- Closes the underside of a pluggable transceiver's cast housing, 100,000 a year.
- Datum: contact end, mid-width, body underside; x toward the nose, z up, in mm.
- Housing seam: z 2.25, x 7.8 to 70.6, 18.35 wide; its room is 14 wide. M1.6 countersunk screws at x 23.75 and 59.1, y ±6.9.
- The cage floor touches z 0 up to x 52.4; beyond it, 1.5 mm is free below.
- Board, 16.4 wide to x 30.5, rests at z 2.25.
- Optical boxes: undersides z 2.6, x 45.5 to 57.5, on 0.8 mm pads. Barrels 2.9 diameter, y ±3.125, z 4.6, are located by the upper housing.
- Steel release arms slide 2 mm noseward. Their lugs, front edge x 67.7, z 0.4 upward, must then stop, 15 N each. Ears at x 34.6 to 36.6, down to z 0.7, outer faces y ±8.225, must not spring outward.
- Two return springs, 1.6 diameter, y ±5.2, z 0.6, run from the lugs to x 74.7, in pockets of the upper housing's chin. The chin, x 70 to 75.5 and 13.6 wide, is open below at z -0.3; this part shuts it.
- Barrel flanges: 4.8 diameter, x 61.3 to 62.3. Behind them a shield gasket, 14.2 wide, 5.8 high, x 63.3 to 64.3, centred on z 4.6, is squeezed to 5.2 high as the housing closes.
- Lower lip under the board's contact end: forward to x 2.2, 13.8 wide, z 0 to 0.75.

This is a shallow tray with all its detail facing up or down, so it is cast in zinc between two mould halves, without slides, and nickel plated.

The floor is 0.7 mm thick under the board. The room stays 14 mm wide, which leaves a 1.2 mm ledge under each edge of the board's wide part. A raised bed at z 1.8 gives the optics pad its 0.8 mm. Behind it a cradle rises to the barrels. Its seats are 3.05 mm, loose on purpose, because the upper housing does the locating. Rims 0.7 mm thick enter the housing with 0.1 mm of play a side.

Each ear runs in a slot whose outer lip stands 0.05 mm from it, with a bevel to lead it in. The lugs meet 0.9 mm walls at x 69.7, exactly 2 mm on; 15 N at the top of the contact bends them to 78 MPa. The screw heads at x 23.75 lie 0.1 mm inside the underside, clear of the cage floor.

CAD program (CadQuery, mm):

```python
"""Cover."""

import cadquery as cq

WIDTH, HEIGHT = 18.35, 8.5
HALF = WIDTH / 2
HARD_STOP = 4.2
SHOULDER = HARD_STOP + 29.6
CAGE_END = HARD_STOP + 48.2
SEAM, WALL_X, EDGE_R = 2.25, 7.8, 0.2
BELLY, BELLY_RAMP, BELLY_END = 1.2, 2, 70.6
LOW_LIP_X, LOW_LIP_W, LOW_LIP_T = 2.2, 13.8, 0.75
NOSE_END, NOSE_W = 78.8, 13.6
PLAY = 0.1
PORT_Y = (-6.25 / 2, 6.25 / 2)
PORT_Z = 4.6
WINDOW_X = (70.2, 74.5)
OPTICAL_PLANE = WINDOW_X[1] - 10
PORT_BACK = OPTICAL_PLANE + 0.7
BARREL_D = 2.9
BOARD_X = (1.5, 41)
BOARD_W = 16.4
RETIMER_X = 18.5
DRIVER_X = 29
BOX_X = (45.5, 57.5)
BOX_Z = (2.6, 6.8)
SLEEVE_D = 3.5
FLANGE_X, FLANGE_D = (61.3, 62.3), 4.8
GASKET_SLOT_X, GASKET_SLOT_H = (63.1, 64.5), 5.2
BOX_PAD_T = 1
SQUEEZED = 0.8
BED_X, BED_Z = (BOX_X[0] + 1, BOX_X[1] - 1), BOX_Z[0] - SQUEEZED * BOX_PAD_T
WALL, DRAFT, CORNER_R, ROOM_R = 0.7, 2.5, 0.5, 0.8
ROOM_X = (WALL_X + 1, PORT_BACK)
ROOM_W = 14
CRADLE_X, CRADLE_W, SEAT_PLAY, LANE_RELIEF = FLANGE_X[0] - WALL, 12.8, 0.05, 0.5
RIM_X, RIM_H, BOSS_DRAFT = (BOARD_X[1] + 1, BED_X[1]), 0.8, 1
SCREW_D = 1.6
HEAD_H = 1
HEAD_Z = 0.1
CLEAR_D = 1.8
SINK_D = 3.2
COVER_BOSS_D = 4.2
SCREW_X, SCREW_Y = ((RETIMER_X + DRIVER_X) / 2, 59.1), 6.9
SCREWS = [(x, side * SCREW_Y) for x in SCREW_X for side in (-1, 1)]
STRIP = 0.4
STROKE = 2
ARM_Z, DIP = (1.4, 7.4), 0.9
ARM_Y = HALF - PLAY / 2 - STRIP / 2
DIP_Y = ARM_Y - DIP
SHOULDER_LEAD, TRACK_PLAY = (0.45, 0.3), 0.15
RAMP_X, JOGGLE_X = (37, 41.3), (62.3, 64.2)
EAR_X, EAR_Z, EAR_LEAD = (34.6, 36.6), 0.7, 0.15  # an ear under each dip holds the arm in
LUG_X = (65.5, 67.7)
SPRING_D = 1.6
SPRING_L = 7
SPRING_Y, SPRING_Z = (-5.2, 5.2), 0.6
SPRING_END = LUG_X[1] + SPRING_L
POCKET = SPRING_D + 2 * PLAY
STOP_X = LUG_X[1] + STROKE
CHIN_X, CHIN_Z = (STOP_X + 3 * PLAY, SPRING_END + 0.8), SPRING_Z - POCKET / 2


def pad(xs, width, zs, ys=(0,), r=0, draft=0):
    """Extrudes a rectangle, centred on each of ys, from zs[0] to zs[1]; with draft it narrows on the way."""
    plan = cq.Sketch().push([(0, y) for y in ys]).rect(xs[1] - xs[0], width).reset()
    if r:
        plan = plan.vertices().fillet(r).reset()
    return cq.Workplane(origin=(sum(xs) / 2, 0, zs[0])).placeSketch(plan).extrude(zs[1] - zs[0], taper=draft)


def about(middle, size):
    return middle - size / 2, middle + size / 2


def arm_tracks():
    """The recess in each side wall: deep at the latch pocket and at the nose, with a land between for the arm."""
    deep, land = (y - STRIP / 2 - PLAY for y in (DIP_Y, ARM_Y))
    return (
        cq.Workplane(origin=(0, 0, ARM_Z[0] - TRACK_PLAY))
        .polyline([
            (SHOULDER - SHOULDER_LEAD[0], WIDTH), (SHOULDER - SHOULDER_LEAD[0], HALF), (SHOULDER, HALF - SHOULDER_LEAD[1]),
            (SHOULDER, deep), (RAMP_X[0] + STROKE, deep), (RAMP_X[1] + STROKE, land),
            (JOGGLE_X[0] - STRIP, land), (JOGGLE_X[1] - STRIP, deep), (NOSE_END, deep), (NOSE_END, WIDTH),
        ])
        .close()
        .extrude(ARM_Z[1] - ARM_Z[0] + 2 * TRACK_PLAY)
        .mirror("XZ", union=True)
    )


def cut_receptacle_seats(body, play):
    """Seats for both LC barrels, each with room for the sleeve and a groove for the flange."""
    for d, x0, x1 in ((BARREL_D + play, CRADLE_X, PORT_BACK), (SLEEVE_D + 4 * PLAY, BOX_X[1], CRADLE_X),
                      (FLANGE_D + 2 * PLAY, FLANGE_X[0], FLANGE_X[1] + PLAY)):
        seats = (
            cq.Workplane("YZ", origin=(x0, 0, 0))
            .pushPoints([(y, PORT_Z) for y in PORT_Y])
            .circle(d / 2)
            .extrude(x1 - x0)
        )
        body = body.cut(seats)
    return body


cover = (
    cq.Workplane("XZ")
    .polyline([
        (WALL_X, SEAM), (WALL_X, 0), (CAGE_END, 0), (CAGE_END + BELLY_RAMP, -BELLY), (BELLY_END, -BELLY),
        (BELLY_END, SEAM),
    ])
    .close()
    .extrude(HALF, both=True)
    .edges("not (|Y or |Z)")
    .fillet(EDGE_R)
    .union(pad((LOW_LIP_X, ROOM_X[0]), LOW_LIP_W, (0, LOW_LIP_T), r=CORNER_R))
    .cut(pad((WALL_X, ROOM_X[0] + ROOM_R), BOARD_W + 2 * PLAY, (SEAM, SEAM - LANE_RELIEF)))
    .cut(arm_tracks())
)

# Slots for the arms' ears, with a lead-in on the lip
floor, lip, mouth = DIP_Y - STRIP / 2 - PLAY, DIP_Y + STRIP / 2 + PLAY / 2, ARM_Z[0] - TRACK_PLAY
ear_slots = (
    cq.Workplane("YZ", origin=(EAR_X[0] - 3 * PLAY, 0, 0))
    .polyline([(floor, mouth), (floor, EAR_Z - PLAY), (lip, EAR_Z - PLAY), (lip, mouth - EAR_LEAD), (lip + EAR_LEAD, mouth)])
    .close()
    .extrude(EAR_X[1] - EAR_X[0] + STROKE + 6 * PLAY)
    .mirror("XZ", union=True)
)
cover = cover.cut(ear_slots)

# Room under the board, bed for the optics, locating rims, bosses and the lower cradle
room_floor = cq.selectors.BoxSelector(
    (ROOM_X[0] - 0.01, -ROOM_W / 2, WALL - 0.01), (CRADLE_X + 0.01, ROOM_W / 2, WALL + 0.01)
)
bosses = (
    cq.Workplane(origin=(0, 0, WALL))
    .pushPoints([(x, 1.5 * y) for x, y in SCREWS])
    .slot2D(SCREW_Y + COVER_BOSS_D, COVER_BOSS_D, 90)
    .extrude(SEAM - WALL)
    .intersect(pad((0, NOSE_END), ROOM_W + WALL, (WALL, SEAM)))
)
cover = (
    cover.cut(pad((ROOM_X[0], CRADLE_X), ROOM_W, (SEAM, WALL), r=ROOM_R, draft=DRAFT))
    .edges(room_floor)
    .fillet(CORNER_R)
    .union(pad(BED_X, ROOM_W, (WALL, BED_Z)))
    .union(pad(RIM_X, WALL + PLAY, (WALL, SEAM), about(0, ROOM_W - WALL - PLAY)))
    .union(pad(RIM_X, WALL, (SEAM, SEAM + RIM_H), about(0, ROOM_W - WALL - 2 * PLAY), draft=DRAFT))
    .union(bosses)
    .union(pad((CRADLE_X, PORT_BACK - PLAY / 2), CRADLE_W, (SEAM, PORT_Z - SEAT_PLAY), r=ROOM_R, draft=BOSS_DRAFT))
)
cover = cut_receptacle_seats(cover, SEAT_PLAY + PLAY)  # wider, so that the shell alone locates the barrels
cover = cover.cut(pad(GASKET_SLOT_X, ROOM_W, (PORT_Z, PORT_Z - GASKET_SLOT_H / 2)))

# Rooms for the slider's lugs, whose end stops the stroke; between them stands the ports' floor
inner, outer = SPRING_Y[1] - POCKET / 2 - 2 * PLAY, DIP_Y + STRIP
cover = cover.cut(pad((PORT_BACK, STOP_X), outer - inner, (SEAM, CHIN_Z - SEAT_PLAY), about(0, inner + outer)))

# The tongue shuts the spring pockets
cover = cover.cut(pad((STOP_X, NOSE_END), NOSE_W + 2 * PLAY, (SEAM, CHIN_Z - SEAT_PLAY)))
cover = cover.union(pad(CHIN_X, NOSE_W, (-BELLY, CHIN_Z - SEAT_PLAY), r=CORNER_R))

# Countersunk screw holes
sink_z = HEAD_Z + HEAD_H - (SINK_D - SCREW_D) / 2
head_rooms = cq.Workplane(origin=(0, 0, sink_z)).pushPoints(SCREWS).circle(SINK_D / 2).extrude(-HEIGHT)
cover = (
    cover.cut(head_rooms)
    .copyWorkplane(cq.Workplane(cq.Plane((0, 0, sink_z), (1, 0, 0), (0, 0, -1))))
    .pushPoints(SCREWS)
    .cskHole(CLEAR_D, SINK_D, 90, HEIGHT)
)

result = cover
```
